An open hatch over molten zinc loses heat and grows dross, so each skimming hatch needs a lid.

The hatch is a 93 × 225 mm opening in a flat, level steel cover; take its centre as datum. The long sides run front to back. Towards the machine's middle, a moving casting stands 73 mm from the datum. Towards the rear, another lid begins at 152 mm. A fixed bracket hangs over the hatch, 28 mm above the cover at the lowest, and reaches from the inner side to 32 mm outward of the datum, so the lid cannot be lifted straight off. The outward side is free but for bolt heads, which begin at 86 mm and stand 4 mm above the cover.

The operator draws the lid aside with a hook several times a shift, wearing gloves. The bath below is at 420 °C. Two hatches per machine make 60 lids a year.

With a bracket as little as 28 mm overhead, the lid has to be flat and slide out sideways, and its grip has to sit at the outer edge, beyond the bracket. One piece of sheet does both: a plate 145 × 278 mm with its outer edge turned up 24 mm for the hook. The hook must also lift this edge over the bolts. Behind a plain edge it would only pull, and the lid would catch on the bolt heads after about 10 mm. So the edge has a slot 30 × 10 mm in its middle, from 11 to 21 mm above the underside, for the hook to lift by. The slot starts 4 mm above the bend, so its lower side may bulge a little in bending; the hook bears on the upper one.

The plate overlaps the hatch by at least 22 mm on every side, so it rests on all four edges even when put back carelessly. In place it clears the moving casting by about 5 mm and the lid behind by 15.

I use 3.04 mm stainless steel 304. It does not rust or scale badly over the bath, and the lid weighs about 1.1 kg, enough to stay put without a hinge or catch. It is laser-cut and bent once, with a 4 mm inner radius. No tooling is needed for 60 a year.

CAD program (build123d, mm):

```python
"""Pot lid. Drawn out sideways with a hook to skim the bath.

Placed as the right-hand lid: x runs outward from the machine's middle, y to the rear, and z up from the cover's top.
The hatch's centre, the brief's datum, is at x = 128.5, y = 1.5. The left-hand lid is the same part, turned half round.
"""

from build123d import *

RIGHT = (1, 0, 0)
BACK = (0, 1, 0)
UP = (0, 0, 1)
GA11 = 3.04
POT_LID = (60, 205, -208, 70)


def outline(corners):
    """A face through corners (u, v) or (u, v, radius)."""
    with BuildSketch() as face:
        Polygon(*[c[:2] for c in corners], align=None)
        for u, v, radius in (c for c in corners if len(c) == 3):
            fillet(face.vertices().sort_by_distance((u, v, 0))[0], radius)
    return face.sketch


def prism(axis, section, start, end, mode=Mode.ADD):
    """A section in (y, z), (x, z) or (x, y), extruded along the axis x, y or z."""
    plane, way = {"x": (Plane.YZ, RIGHT), "y": (Plane.XZ, BACK), "z": (Plane.XY, UP)}[axis]
    extrude(Pos(Vector(way) * start) * (plane * outline(section)), amount=end - start, dir=way, mode=mode)


def strip(axis, line, start, end, t, radius=None, inset=0):
    """Sheet bent along a line of corners, with one inner radius; all but the inset of the metal lies on the line's left."""
    radius = radius or t
    points = [Vector(*p) for p in line]
    runs = [(b - a).normalized() for a, b in zip(points, points[1:])]
    near, far = [], []
    for p, a, b in zip(points, runs[:1] + runs, runs + runs[-1:]):
        left = Vector(-a.Y - b.Y, a.X + b.X) / (1 + a.dot(b))
        p, q = p - left * inset, p + left * (t - inset)
        turn = a.cross(b).Z
        radii = [(), ()] if abs(turn) < 1e-9 else [(radius + t,), (radius,)][:: 1 if turn > 0 else -1]
        near.append((p.X, p.Y, *radii[0]))
        far.append((q.X, q.Y, *radii[1]))
    prism(axis, near + far[::-1], start, end)


inner, outer, front, back = POT_LID
with BuildPart() as lid:
    strip("y", [(inner, 0), (outer, 0), (outer, 24)], (front - back) / 2, (back - front) / 2, GA11, 4)
    prism("x", [(-15, 11, 2), (15, 11, 2), (15, 21, 2), (-15, 21, 2)], outer - 2 * GA11, outer + GA11, Mode.SUBTRACT)  # the hook lifts the edge by this slot

result = lid.part
```
